On a spraying drone, the tank and a sensor frame hang from the landing legs, and this part makes the connection at six places, so 6,000 are needed a year. The leg is a 20 mm aluminium tube that leans inward 21° as it rises; the load has a level top face, and an upright M6 bolt stands 29 mm inboard of the leg's axis, measured on that face. The bolt runs in a steel sleeve 9 mm across with a 14 mm head, which takes its preload; up to 90 N pulls down at the bolt, the tank's wall rises 12 mm inboard of it, the height must be adjustable along the leg during assembly, and fertiliser drips on everything.

Adjustment along a plain tube suggests a slit collar. Two M3 screws through its ears close a 2 mm slit. Even at only 500 N each and a friction of 0.15 they hold 2 x 0.15 x 1,000 = 300 N, against the 90 N that pulls.

A level tab, 22 mm wide and 4.4 mm thick, reaches to the bolt and ends 8.5 mm beyond it, short of the tank's wall. About 15 mm of lever gives 90 x 15 / 71 = 19 MPa at its root. Two cheeks beside the sleeve's head stiffen it further. The tab's hole is 9.5 mm, so the bolt clamps on the sleeve and the plastic carries only the load.

Glass-filled nylon is stiff enough and shrugs off fertiliser, and 6,000 pieces carry a mould. The part is drawn along the leaning leg, so the bore needs no slide. Only the ear holes do; the mould's halves meet in the tab's hole.

The model, in FreeCAD:

```python
"""Leg clamp. A slit collar with a level tab; it is drawn from its mould along the leg."""

import math
import FreeCAD as App
import Part
from FreeCAD import Vector

DRAFT = 0.6  # least draft of the mouldings, degrees
SEAT_PLAY = 0.2  # a tube in its socket, or in a slit clamp before that is drawn shut
CLEAR = {3: 3.4, 4: 4.5, 5: 5.5, 6: 6.6}  # clearance holes, ISO 273
LIP, SLIT, GRIP_L = 4, 2, 14  # each lip of a slit clamp, the gap between them, and the parallel middle of its bore
TUBE_D = 20
LEG_LEAN = 21
CLAMP_D, CLAMP_L, CLAMP_TAB, CLAMP_W, CLAMP_SCREW_X, CLAMP_EAR_X, CLAMP_EARS = 26, 22, 4.4, 22, -29, 17, (2, 14)
TAB_HOLE_D = 9.5
LEAN = App.Placement(Vector(0, 0, 0), App.Rotation(Vector(0, 1, 0), -LEG_LEAN))  # z up a right-hand leg, x outward
DOWN = Vector(0, 0, -1)


def tan(angle):
    return math.tan(math.radians(angle))


def rectangle(x0, x1, y0, y1, z=0, r=0):
    """A level rectangular wire, its corners rounded by r."""
    y0, y1 = sorted((y0, y1))
    if not r:
        return Part.makePolygon([Vector(x0, y0, z), Vector(x1, y0, z), Vector(x1, y1, z), Vector(x0, y1, z), Vector(x0, y0, z)])
    corners = [(x1 - r, y0 + r, 270), (x1 - r, y1 - r, 0), (x0 + r, y1 - r, 90), (x0 + r, y0 + r, 180)]
    arcs = [Part.makeCircle(r, Vector(x, y, z), Vector(0, 0, 1), a, a + 90) for x, y, a in corners]
    edges = []
    for arc, following in zip(arcs, arcs[1:] + arcs[:1]):
        edges += [arc, Part.makeLine(arc.Vertexes[-1].Point, following.Vertexes[0].Point)]
    return Part.Wire(edges)


def loft(bottom, top):
    return Part.makeLoft([bottom, top], True, True)


def peg(at, way, d, length, draft=0):
    """A round feature from a point along a direction, which narrows by its draft."""
    if draft:
        return Part.makeCone(d / 2, d / 2 - length * tan(draft), length, at, way)
    return Part.makeCylinder(d / 2, length, at, way)


def drill(shape, holes):
    """Cuts holes (mouth, direction, diameter, depth) in a shape."""
    return shape.cut([peg(*hole) for hole in holes])


def lead_in(hole):
    at, way, d, _ = hole
    return at, way, d + 1.2, 1.6, 30


def clamp_bore(middle, axis, tube_d, reach):
    """A slit clamp's bore: parallel where it grips, and opening beyond that toward both ends."""
    d, half = tube_d + SEAT_PLAY, GRIP_L / 2
    flares = [(middle + way * half, way, d, reach, -2) for way in (axis, axis * -1) if reach > half + 1]
    return [(middle - axis * reach, axis, d, 2 * reach), *flares]


def ear_face(z):
    """From the slit of a leg clamp to the outside of its ears, z along the leg."""
    return LIP + SLIT / 2 - (z + 10) * tan(DRAFT)


LEG_CLAMP_HOLES = [*[(LEAN.multVec(Vector(CLAMP_EAR_X, 6, z)), Vector(0, -1, 0), CLEAR[3], 12) for z in CLAMP_EARS],
                   (Vector(CLAMP_SCREW_X, 0, CLAMP_TAB + 0.5), DOWN, TAB_HOLE_D, CLAMP_TAB + 0.5)]

foot = LEAN * App.Placement(Vector(0, 0, -10), App.Rotation())
up, half, end = LEAN.Rotation.multVec(Vector(0, 0, 1)), CLAMP_W / 2, CLAMP_SCREW_X - 8.5

clamp = peg(foot.Base, up, CLAMP_D + 0.8, CLAMP_L + 10, 1)

ear_l = CLAMP_L + 9.5
inset = ear_l * tan(DRAFT)
ears = loft(rectangle(0, CLAMP_EAR_X + 5, -ear_face(-10), ear_face(-10), 0, 1),
            rectangle(inset, CLAMP_EAR_X + 5 - inset, inset - ear_face(-10), ear_face(-10) - inset, ear_l, 1 - inset))
clamp = clamp.fuse(ears.transformed(foot.toMatrix()))

for s in (1, -1):  # cheeks each side of the screw
    clamp = clamp.fuse(loft(rectangle(end + 2, -6, s * (half - 3.2), s * (half - 0.2), 1),
                            rectangle(end + 3, -14, s * (half - 3), s * (half - 0.5), 14)))
clamp = clamp.common(Part.makeBox(200, 200, 100, Vector(-100, -100, 0)))

tab = loft(rectangle(end + 1.6, -5, -half, half, 0, 2),
           rectangle(end, -7, 0.1 - half, half - 0.1, CLAMP_TAB, 2))
clamp = clamp.fuse(tab).removeSplitter()

clamp = drill(clamp, [*clamp_bore(up * (CLAMP_L / 2), up, TUBE_D, CLAMP_L),
                      lead_in((up * CLAMP_L, up * -1, TUBE_D + SEAT_PLAY, CLAMP_L))])

bottom = min(clamp.Faces, key=lambda f: f.CenterOfMass.z)
mouth = [e for w in bottom.Wires if not w.isSame(bottom.OuterWire) for e in w.Edges]
clamp = clamp.makeChamfer(0.6, mouth)

spread = 2 * CLAMP_L * tan(DRAFT)
slit = loft(rectangle(0, CLAMP_EAR_X + 6, -SLIT / 2, SLIT / 2),
            rectangle(-spread, CLAMP_EAR_X + 6 + spread, -SLIT / 2 - spread, SLIT / 2 + spread, 2 * CLAMP_L))
clamp = clamp.cut(slit.transformed(foot.toMatrix()))
clamp = drill(clamp, LEG_CLAMP_HOLES)

result = clamp
Part.show(result)
```
